Job: hold a cap over the spinning lidar of an indoor robot, and leave the lidar its view.

Datum: the lidar's axis at the top face of the deck, z up. The deck's opening is 68.6 mm across. The lidar's body reaches 23.1 mm from the axis, up to z = 3.5; the head above it is 34 mm across, and its laser and its lens look out side by side, each 6 mm from the axis, at z = 6 to 12. It is blind where a post stands before the middle of either. Blind sectors may add up to 45° at most.

Below the deck, three flat seats with 3.3 mm screw holes stand at z = -12, 30.5 mm from the axis: one straight behind it and one 60° to each side of the front. Screws come from below. The cap is 68 mm across and the underside of its rim lies at z = 13.5. Inside radius 31.6 it is hollow, at least 2.2 mm deep. It is of PC, and is welded to the part.

If the cap catches under furniture, the drive pushes with up to 55 N, at about z = 17. Yearly need: 3,000.

Three thin posts on a ring carry the cap. Each stands above one of the screw seats, so the load runs straight down into a screw boss.

The posts are 3.2 mm wide and begin 29.5 mm from the axis, and their outer faces lie at 33.3 mm. On a line 6 mm off the axis, a post hides asin(6/29.5) − asin(6/33.3) + asin(1.6/29.5) + asin(1.6/33.3) = 7.2°. It does so once to the laser and once to the lens, so three posts hide 43°, within the limit of 45°. Posts 6.4 mm wide would hide 79° and miss it by 34°. They are 3.8 mm deep. If they share 55 N as plain cantilevers, each takes 18.3 N at 15 mm on 3.2 × 3.8²/6 = 7.7 mm³, or 36 MPa. Pushed sideways it takes 42 MPa, and a slanting push brings up to 55 MPa to a post's corner. That is too near the 60 MPa or so at which plain PC yields, so the cage is moulded in PC with 20% glass, which bears about 100 MPa. The glass costs it most of its toughness, though, so the posts' feet are also rounded, by 0.5 mm, and a blow on the cap at full speed is still to be tried.

The ring is 68 mm across, rises 2 mm above the deck and falls away toward the lidar, below the beam. Its top is flat almost to the outer edge, so that the posts' rounded feet end on it. Its 49 mm bore clears the lidar's body. Three 6.6 mm bosses reach down to the seats and have 2.5 mm pilots for thread-forming screws.

A tongue 2 mm high on each post enters the cap's hollow and centres it for the weld, which holds it. On such narrow posts each weld is only about 3 × 1.5 mm. A post's 18.3 N shears it at only 4 MPa, but acts 3.5 mm above it. If the weld takes all of that bending, it bears 18.3 × 3.5 = 64 N·mm on 3 × 1.5²/6 = 1.1 mm³, or 57 MPa, and more when the push is slanting. That is about where plain PC yields, so the welds are the weakest spot, and a steady push of 55 N must try them as well as the blow. If they crack, the mould can be cut to bring the posts' outer faces out to 33.9 mm. The welds are then 2.1 mm deep, which halves the bending stress, and the posts hide 44°. All features draw along the axis, so the mould needs no slides.

CAD program (OpenSCAD, mm):

```openscad
// Lidar cage, of PC with 20% glass.

$fn = 96;

DRAFT = 0.6;
BOSS = 6.6;
PILOT = 2.5;
Z_POST = 164;
Z_DECK = 176;
R_CAGE = 34;
CAGE_H = 13.5;
CAGE_ANGLES = [-60, 60, 180];
R_CAGE_BOSS = 30.5;

RING_FN = 360;
RING_BOTTOM = -1.2;
RING_TOP = 2;
POST_ROOT = 1;
POST_W = 3.2;  // narrow, for the lidar's view
FOOT_R = 0.5;
eps = 0.01;

// A point in plan, at an angle from the front toward the left.
function polar(radius, angle) = [radius * sin(angle), -radius * cos(angle)];

// One flank of a post, as [outward, z]: its foot's fillet, then the draft.
foot_z = RING_TOP + FOOT_R;
foot_x = (FOOT_R - (foot_z - POST_ROOT) * sin(DRAFT)) / cos(DRAFT);
flank = concat(
    [[foot_x, POST_ROOT]],
    [for (i = [0 : 16])
        let (a = 270 - i * (90 - DRAFT) / 16)
        [foot_x + FOOT_R * cos(a), foot_z + FOOT_R * sin(a)]],
    [[-(CAGE_H - POST_ROOT) * tan(DRAFT), CAGE_H]]
);

// A post's section between two sides, given at its root.
module post_section(x0, x1) {
    n = len(flank);
    polygon(concat(
        [for (p = flank) [x1 + p[0], p[1]]],
        [for (i = [n - 1 : -1 : 0]) [x0 - flank[i][0], flank[i][1]]]
    ));
}

module ring() {
    rotate_extrude($fn = RING_FN)
        polygon([
            [24.5, RING_BOTTOM], [R_CAGE, RING_BOTTOM],
            [R_CAGE - 0.04, 1.9], [R_CAGE - 0.1, RING_TOP],
            [28, RING_TOP], [27.5, 0.8], [24.5, 0]
        ]);
}

module post() {
    intersection() {
        rotate_extrude($fn = RING_FN)
            post_section(59 / 2, R_CAGE - 0.7);
        translate([20, 0, 0])
            rotate([90, 0, 90])
                linear_extrude(20)
                    post_section(-POST_W / 2, POST_W / 2);
    }
    // locates the cap
    intersection() {
        rotate_extrude($fn = RING_FN)
            translate([59.6 / 2, CAGE_H - eps])
                square([R_CAGE - 2.5 - 59.6 / 2, 2 + eps]);
        translate([20.5, -POST_W / 2 + 0.5, CAGE_H - 1])
            cube([19, POST_W - 1, 4]);
    }
}

// Screw bosses, cored from their free end.
boss_top = Z_POST - Z_DECK;
boss_h = RING_BOTTOM - boss_top;

module boss() {
    translate([0, 0, boss_top])
        cylinder(h = boss_h, r1 = BOSS / 2 - boss_h * tan(DRAFT), r2 = BOSS / 2);
    translate([0, 0, RING_BOTTOM - eps])
        cylinder(h = 0.5, d = BOSS - 2 * eps * tan(DRAFT));
}

module pilot() {
    translate([0, 0, boss_top - eps])
        cylinder(h = boss_h + eps,
                 r1 = PILOT / 2 + eps * tan(DRAFT),
                 r2 = PILOT / 2 - boss_h * tan(DRAFT));
}

difference() {
    union() {
        ring();
        for (angle = CAGE_ANGLES) {
            rotate([0, 0, angle - 90]) post();
            translate(polar(R_CAGE_BOSS, angle)) boss();
        }
    }
    for (angle = CAGE_ANGLES)
        translate(polar(R_CAGE_BOSS, angle)) pilot();
}
```
